The hub joins a two-blade helicopter rotor to its mast. Datum: where mast and blade axes cross; x along the blades, z up.

- Mast: 11.95 mm, ends at z = −6, with a 4.1 mm cross hole along y at z = −22.
- Blade spindle: 8 mm, through the hub in two rubber rings, 15 mm outside and 8 long. Washers on it stand at x = ±31.
- Flybar carrier: a 12 mm square bar along y, tilting about x at z = 35. Bushes of 4.96 mm stand out 6 mm from its sides. It must stop at ±20 degrees.
- Control levers swing beyond |x| = 12.4, beside the carrier.
- A cap is screwed on at z = 48, M2.5 at x = ±9.2.
- Two 2 mm guide pins hang below, at (8.2, 4) and (−8.2, −4).
- Load: 11.2 N m about the mast and 200 N of lift.
- Two a year.

Three axes meet here and must stay true to each other, so I mill the hub in one piece from 6061 bar.

The lower end is bored 11.97 for the mast and slit 1 mm wide over 17.5 mm. An M4 cross bolt draws the slit shut, so the fit has no play in use. If friction gave nothing, the bolt would take 11.2 / 0.012 = 930 N at each side of the mast, about 106 MPa in its thread.

A barrel 20.5 mm across and 62 long holds the spindle. Seats 15 mm wide and 8 deep at its ends take the rubber rings; the 10 mm bore between lets the spindle tilt a little.

The top is a fork with a 12.4 mm gap and cheeks 5.7 thick, reamed 5 mm for the bushes. Its outside, 23.8 wide, clears the levers by 0.5. The fork's floor is set so that the carrier lands on it at 20 degrees.

The model, in build123d:

```python
"""Head hub."""

import math
from build123d import *

BUSH_D = 5
MAST_Z = 382
MAST_L = 228
MAST_SLIDE = 11.95
TEETER = 20
GUIDE_PINS = [(8.2, 4), (-8.2, -4)]
SPINDLE_Z, FLYBAR_Z, HUB_X, HUB_Y, HUB_Z0, HUB_Z1, HUB_BOLT_Z, BARREL = 616, 651, 11.9, 10.5, 588, 664, 594, 31
HUB_SLIT = (1, 17.5)
SEESAW = 12
BUTTON_SCREW_X = 9.2
BARREL_D = 20.5
CUT = Mode.SUBTRACT
X, Y, Z = Vector(1, 0, 0), Vector(0, 1, 0), Vector(0, 0, 1)
SIDES = (-1, 1)


def across(axis, level):
    """The sketch plane square to an axis; its coordinates are the other two, in the order x, y, z."""
    return {"X": Plane.YZ.offset(level), "Y": Plane.XZ.offset(-level), "Z": Plane.XY.offset(level)}[axis]


def outline(corners, r=0):
    """A face through corners (u, v) or (u, v, radius)."""
    points, ends = [Vector(*c[:2]) for c in corners], []
    for k, c in enumerate(corners):
        here, a, b = points[k], points[k - 1] - points[k], points[(k + 1) % len(points)] - points[k]
        half = math.radians(a.get_angle(b)) / 2
        back = min((c[2] if len(c) > 2 else r) / math.tan(half), 0.49 * a.length, 0.49 * b.length)
        a, b = a.normalized(), b.normalized()
        ends.append((here + a * back, here + (a + b).normalized() * back * (1 - math.sin(half)) / math.cos(half), here + b * back) if back > 1e-4 else (here,))
    edges = []
    for k, arc in enumerate(ends):
        if len(arc) == 3:
            edges.append(Edge.make_three_point_arc(*arc))
        edges.append(Edge.make_line(arc[-1], ends[(k + 1) % len(ends)][0]))
    return Face(Wire(edges))


def window(u, v, w, h, r=0):
    return outline([(u - w / 2, v - h / 2), (u + w / 2, v - h / 2), (u + w / 2, v + h / 2), (u - w / 2, v + h / 2)], r)


def pad(axis, sketch, start, end, mode=Mode.ADD):
    """Extrudes a sketch, or several, along an axis from start to end."""
    faces = [across(axis, min(start, end)) * f for f in (sketch if isinstance(sketch, list) else [sketch])]
    extrude(faces, abs(end - start), dir={"X": X, "Y": Y, "Z": Z}[axis], mode=mode)


def boss(axis, centres, d, start, end, mode=Mode.ADD):
    pad(axis, [Face(Wire.make_circle(d / 2, Plane((*c, 0)))) for c in (centres if isinstance(centres, list) else [centres])], start, end, mode)


def hole(axis, centres, d, start, end):
    boss(axis, centres, d, start, end, CUT)


def block(x, y, z, r=0, mode=Mode.ADD):
    pad("Z", window(sum(x) / 2, sum(y) / 2, abs(x[1] - x[0]), abs(y[1] - y[0]), r), *z, mode)


SEESAW_FLOOR = FLYBAR_Z - SEESAW / 2 / math.cos(math.radians(TEETER)) - HUB_Y * math.tan(math.radians(TEETER))

low, top = HUB_Z0 - SPINDLE_Z, HUB_Z1 - SPINDLE_Z
with BuildPart() as hub:
    block((-HUB_X, HUB_X), (-HUB_Y, HUB_Y), (low, top))
    boss("X", (0, 0), BARREL_D, -BARREL, BARREL)
    block((-SEESAW / 2 - 0.2, SEESAW / 2 + 0.2), (-HUB_Y, HUB_Y), (SEESAW_FLOOR - SPINDLE_Z, top), mode=CUT)
    hole("X", (0, 0), 10, -BARREL, BARREL)
    for s in SIDES:
        hole("X", (0, 0), 15, s * BARREL, s * (BARREL - 8))
    hole("X", (0, FLYBAR_Z - SPINDLE_Z), BUSH_D, -HUB_X, HUB_X)
    hole("Z", (0, 0), MAST_SLIDE + 0.02, low, MAST_Z + MAST_L + 0.2 - SPINDLE_Z)
    block((-HUB_X, HUB_X), (-HUB_SLIT[0] / 2, HUB_SLIT[0] / 2), (low, low + HUB_SLIT[1]), mode=CUT)
    hole("Z", GUIDE_PINS, 2, low, low + 6)
    hole("Z", [(s * BUTTON_SCREW_X, 0) for s in SIDES], 2.5, top - 8, top)
    hole("Y", (0, HUB_BOLT_Z - SPINDLE_Z), 4.1, -HUB_Y, HUB_Y)

result = hub.part
```
